Design the backbone of a screw drive in a bed-top leg exerciser. It ties the drive's two end blocks together and carries its rails.

Datum: hip end, centre line, top of the base plate.

- Two rails, 722 mm long, at y ±36. Each has 18 M3 screws at 40 mm pitch, the first at x 34.
- Hip block: M4 screws from below at x 6, y ±36.
- Foot block, x 736 to 756: M4 screws from below at x 740.5 and 751.5, y ±46.
- Base plate: M4 screws from below at x 189, 379 and 569, y ±50. The plate is open under most of the rails, from x 64 to 729 and y −42 to 42, and has an 8 mm hole under each rail's first screw, with room for a nut.
- The carriage is 106 mm wide; its wings run 18 mm above the plate.
- A sheet wall stands at y −62.
- Cables run along the +y side and must stay off the carriage.
- Loads: 245 N from the leg, anywhere along the rails, with a pitching moment of up to 49 N m; 600 N along x at the foot block.
- Spilled liquid gets in from above.
- 400 a year.

The rails need a long, straight floor that stays stiff where the base plate is open. A 120 × 20 × 2 channel in aluminium 6063-T6, open upward, gives both. Its flanges raise the second moment of area from 80 mm⁴ for the bare floor to about 7,600 mm⁴. Between its screws, at most 190 mm apart, the loads bend it with no more than 49 N m: 49,000 / 453 = 108 MPa at the flange tops. At x 554, where three drains and two rail screws share a section, it is at most 49,000 / 444 = 110 MPa.

Inside, it is 116 mm wide, which leaves the carriage 5 mm each side. Outside, it stops 2 mm short of the sheet wall.

It is sawn to 759 mm and drilled in a jig. The 4.2 and 5.4 mm holes take self-clinching M3 and M4 nuts, because a 2 mm floor is too thin to tap. The end blocks' screws pass through 4.5 mm holes.

Fifteen 6 mm holes drain the trough, in five rows of three: one on the centre line and one at each side, at y ±51. Holes on the centre line alone drain only between the rails. The rails are 15 mm wide and lie on the floor, so they shut off a strip at each side, from y 43.5 to 58, where the carriage's wings shed liquid. Without the side holes it stands there, or runs out at the foot end onto the base plate, toward the motor. The base plate is closed under the side holes and would shut them, so its designer is asked for an 8 mm hole under each: ten in all, at x 89, 244, 399, 554 and 709, y ±51. They leave 5 mm of plate beside its opening. Three 4 mm holes in the +y flange take cable ties. They sit 5 mm up, close to the neutral axis at 3.3 mm.

The model, in CadQuery:

```python
"""Spine. z = 0 is the top of the base plate; the hip end is at x = 141, so the brief's x is 141 less than x here."""

import cadquery as cq

SIDES = (-1, 1)  # near, far
MAT = (30, 200, 1)
BASE_T = 3
BASE_TOP = MAT[2] + BASE_T
ARM = 20
CROSS_X = 131
SPINE = (120, 20, 2)
SPINE_ENDS = (CROSS_X + ARM / 2, 900)
SPINE_SCREWS = [(x, side * 50) for x in (330, 520, 710) for side in SIDES]
DRAINS_AT = (230, 385, 540, 695, 850)  # spilled liquid leaves by the spine's floor
DRAIN_ROW = (-51, 0, 51)  # between the rails and outside each; the side drains need 8 mm holes under them in the base plate
DRAIN_D = 6
CLINCH = {3: (4.2, 6.3, 1.5), 4: (5.4, 7.9, 2), 5: (6.4, 8.7, 2)}  # self-clinching nuts: hole, body, height
TIES_AT = (250, 420, 590)  # the cables are tied outside the spine's far flange, clear of the carriage
TIE_HOLE = (4, 9)  # diameter, above the couch
GUIDE_Y = 36
RAIL_PITCH = 40
RAIL_HOLES = 18
BLOCK_HALF = 52
HIP_BLOCK = (SPINE_ENDS[0], 153)
FOOT_BLOCK = (877, 897)
RAIL_X = (HIP_BLOCK[1] + FOOT_BLOCK[0]) / 2
RAIL_SCREWS = [(RAIL_X + (k - (RAIL_HOLES - 1) / 2) * RAIL_PITCH, side * GUIDE_Y) for side in SIDES for k in range(RAIL_HOLES)]
HIP_BLOCK_SCREWS = [(sum(HIP_BLOCK) / 2, side * GUIDE_Y) for side in SIDES]
FOOT_BLOCK_X = sum(FOOT_BLOCK) / 2
FLEXURE = (28, 40)  # the foot block is the load cell: its bearing seat hangs on a web at each side, between these distances from the middle
FOOT_BLOCK_SCREWS = [(FOOT_BLOCK_X + x, side * (FLEXURE[1] + BLOCK_HALF) / 2) for x in (-5.5, 5.5) for side in SIDES]
CLEARANCE = {2: 2.4, 3: 3.4, 4: 4.5, 5: 5.5}
SPINE_HOLES = {CLEARANCE[4]: [*HIP_BLOCK_SCREWS, *FOOT_BLOCK_SCREWS], CLINCH[4][0]: SPINE_SCREWS, CLINCH[3][0]: RAIL_SCREWS, DRAIN_D: [(x, y) for x in DRAINS_AT for y in DRAIN_ROW]}

width, height, wall = SPINE
length = SPINE_ENDS[1] - SPINE_ENDS[0]
spine = (
    cq.Workplane("XY", origin=(SPINE_ENDS[0], 0, 0))
    .box(length, width, height, centered=(False, True, False))
    .cut(
        cq.Workplane("XY", origin=(SPINE_ENDS[0], 0, wall))
        .box(length, width - 2 * wall, height, centered=(False, True, False))
    )
)
for diameter, places in SPINE_HOLES.items():
    spine = spine.cut(cq.Workplane("XY").pushPoints(places).circle(diameter / 2).extrude(wall))
spine = spine.cut(
    cq.Workplane("XZ", origin=(0, width / 2, TIE_HOLE[1] - BASE_TOP))
    .pushPoints([(x, 0) for x in TIES_AT])
    .circle(TIE_HOLE[0] / 2)
    .extrude(wall)
)

result = spine
```
